Radio noise must not leak through the gap between an SFP+ plug and its metal cage, so the plug needs a springy contact on all four sides, 200,000 a year. The cage is 14.0 x 8.95 mm inside and the plug's zinc shell 13.55 x 8.55; from the stop to 8.9 mm towards the nose the shell is recessed 0.1 mm at the sides and 0.19 at top and bottom. Across this recess, 1.4 to 2.0 mm from the stop, runs a ridge that stops the fingers before they take a set; it is flush with the shell at top and bottom and stands 0.05 mm proud of it at the sides. In each upper corner a stud, 0.3 to 3.8 mm from the stop, keeps the band from sliding back. The middle of the underside, 2.8 mm to each side, belongs to the latch, and two pockets 1.3 mm deep lie at 3.25 to 4.15 mm from the middle, 7.1 to 8.9 mm from the stop. It is plugged by hand, nose first, at 0 to 70 °C.

With only 0.1 mm of recess at the sides, the band has to be foil: 0.06 mm stainless 301 spring strip, slotted, blanked and formed on a multi-slide. It wraps the top, both sides and the outer parts of the underside, and its legs end 2.9 mm from the middle, clear of the latch. Towards the nose each leg turns up earlier, 3.9 mm from the middle, and hooks into its pocket, so the open band cannot spring off.

Nineteen fingers, 1.55 wide with 0.3 mm between them, make the contact: seven on top and four on each other side. They are rooted towards the nose and point back to the stop, so the cage's edge slides up them as the plug goes in.

Over the crests they measure 14.42 x 9.24 mm. The cage therefore presses them in by 0.21 mm at each side and 0.145 at top and bottom. The contact force is to be tested.

CAD program (FreeCAD, mm):

```python
"""EMI collar. Sprung open and let into the shell's recess; its fingers press on the cage."""

import math

import FreeCAD as App
import Part
from FreeCAD import Vector

WIDTH = 13.55
HEIGHT = 8.55
SEAM_Z = 5.0
RELIEF = 0.5
FOIL, FOIL_R, SIDE_RECESS, RECESS = 0.06, 0.4, 0.1, 0.19
BAND_X = (3.9, 8.8)
CATCH_X = (7.2, BAND_X[1])
CATCH_Y = 3.9
CATCH_H = 1.0
FINGER_W, FINGER_PITCH, TOP_FINGERS, SIDE_FINGERS, LONG_SLOT = 1.55, 1.85, 7, 4, 1.2
LEG_Y = 2 * FINGER_PITCH - FINGER_W / 2  # two fingers on each leg underneath
FINGER_PATH = [(BAND_X[0], 0), (3.8, 0), (1.7, 0.49), (0.15, 0.07)]  # 14.42 x 9.24 over the crests, for the 14 x 8.95 of an SFF-8432 cage
INSET, BAND_Y = RECESS - FOIL / 2, WIDTH / 2 - SIDE_RECESS + FOIL / 2
BAND_PATH = [(0, HEIGHT - INSET), (BAND_Y, HEIGHT - INSET), (BAND_Y, INSET), (LEG_Y, INSET)]
CATCH_PATH = [*BAND_PATH[:3], (CATCH_Y, INSET), (CATCH_Y, CATCH_H)]


def along(path, xs):
    """A strip of foil bent along an end view (y, z), extruded between xs."""
    section = strip([Vector(xs[0], y, z) for y, z in path], FOIL, FOIL_R)
    return section.extrude(Vector(xs[1] - xs[0], 0, 0))


def strip(path, t, r):
    """The section of a strip t thick, bent at the inner radius r along a centre line."""
    dirs = [(b - a).normalize() for a, b in zip(path, path[1:])]
    normal = dirs[0].cross(dirs[1]).normalize()

    def side(offset):
        """The straight runs and bends on one side of the centre line."""
        shifts = [normal.cross(d) * offset for d in dirs]
        curves = []
        start = path[0] + shifts[0]
        for i, corner in enumerate(path[1:-1]):
            half_angle = dirs[i].getAngle(dirs[i + 1]) / 2
            setback = (r + t / 2) * math.tan(half_angle)
            bend_start = corner - dirs[i] * setback + shifts[i]
            bend_end = corner + dirs[i + 1] * setback + shifts[i + 1]
            inward = (dirs[i + 1] - dirs[i]).normalize()
            centre = corner + inward * ((r + t / 2) / math.cos(half_angle))
            middle = centre - inward * (bend_start - centre).Length
            curves.append(Part.LineSegment(start, bend_start))
            curves.append(Part.Arc(bend_start, middle, bend_end))
            start = bend_end
        curves.append(Part.LineSegment(start, path[-1] + shifts[-1]))
        return curves

    left, right = side(t / 2), side(-t / 2)
    outline = [
        *left,
        Part.LineSegment(left[-1].EndPoint, right[-1].EndPoint),
        *right[::-1],
        Part.LineSegment(right[0].StartPoint, left[0].StartPoint),
    ]
    return Part.Face(Part.Wire([curve.toShape() for curve in outline]))


def finger_places(count):
    return [(i - (count - 1) / 2) * FINGER_PITCH for i in range(count)]


finger = strip([Vector(x, -FINGER_W / 2, z) for x, z in FINGER_PATH], FOIL, FOIL_R).extrude(Vector(0, FINGER_W, 0))
side_finger = finger.rotated(Vector(0, 0, 0), Vector(1, 0, 0), -90)
leg_finger = finger.rotated(Vector(0, 0, 0), Vector(1, 0, 0), 180)

relief_y = CATCH_Y + 2 * FOIL_R
relief = Part.makeBox(
    BAND_X[1] - CATCH_X[0] + RELIEF, 2 * relief_y, CATCH_H, Vector(CATCH_X[0] - RELIEF, -relief_y, 0)
)
collar = along(BAND_PATH, BAND_X).cut(relief).fuse(along(CATCH_PATH, CATCH_X)).removeSplitter()
fingers = [side_finger.translated(Vector(0, BAND_Y, HEIGHT / 2 + z)) for z in finger_places(SIDE_FINGERS)]
for y in finger_places(TOP_FINGERS):
    if y > LEG_Y:
        fingers.append(leg_finger.translated(Vector(0, y, INSET)))
collar = collar.multiFuse(fingers)
collar = collar.fuse(collar.mirror(Vector(0, 0, 0), Vector(0, 1, 0))).removeSplitter()
collar = collar.multiFuse([finger.translated(Vector(0, y, HEIGHT - INSET)) for y in finger_places(TOP_FINGERS)])

slot_w = FINGER_PITCH - FINGER_W
slots = [
    Part.makeBox(LONG_SLOT, slot_w, HEIGHT - SEAM_Z, Vector(BAND_X[0], y - slot_w / 2, SEAM_Z))
    for y in (-FINGER_PITCH / 2, FINGER_PITCH / 2)
]
result = collar.cut(slots).removeSplitter()
Part.show(result)
```
